A hydraulic breaker sits in a tapered steel case. Design the plate that closes the case's front end, where the chisel comes out. Datum: the chisel's axis and the case's front edge.

The case is 5 mm sheet. Its end is 102 x 122 mm outside, with 15 mm corner radii. The chisel runs in a bush of 58 mm diameter that passes through your plate to 71 mm in front of the edge. Behind the plate the bush has a 62 mm shoulder, which tapers to 58 mm over its last 2 mm and ends 1 mm short of the edge. The bush must never come out forward. A ring, 80 mm outside and 36 mm long, will be welded to the plate's front to steady the bush. A rubber buffer presses on the back.

Prying can push that ring sideways with up to 8 kN. Concrete dust and constant blows are normal. 150 a year.

The hole does the main work. At 59 mm it passes the 58 mm bush with 0.5 mm all round, yet it stops the 62 mm shoulder, so a loose bush can move only about 1.5 mm before its tapered shoulder meets the plate.

The outline copies the case's end, 102 x 122 mm with 15 mm corners. The plate then butts against the sheet's edge, and one weld runs round the outside. In front, the 80 mm ring leaves at least 11 mm of land for its own weld.

It is laser-cut from 12 mm S355, over twice the case's thickness, so the ring's side load spreads round the whole case instead of denting one wall. A flat plate needs no machining, as the hole only clears the bush and does not guide it.

CAD program (OpenSCAD, mm):

```openscad
// Snout plate.

$fn = 96;

BEND = 10;  // inside radius
SNOUT = [51, 61];
CASE_T = 5;
SNOUT_T = 12;
BUSH_D = 58;
eps = 0.01;

module centred(length, width, r) {
    offset(r = r)
        square([length - 2 * r, width - 2 * r], center = true);
}

difference() {
    linear_extrude(SNOUT_T)
        centred(2 * SNOUT[0], 2 * SNOUT[1], BEND + CASE_T);
    translate([0, 0, -eps])
        cylinder(d = BUSH_D + 1, h = SNOUT_T + 2 * eps);
}
```
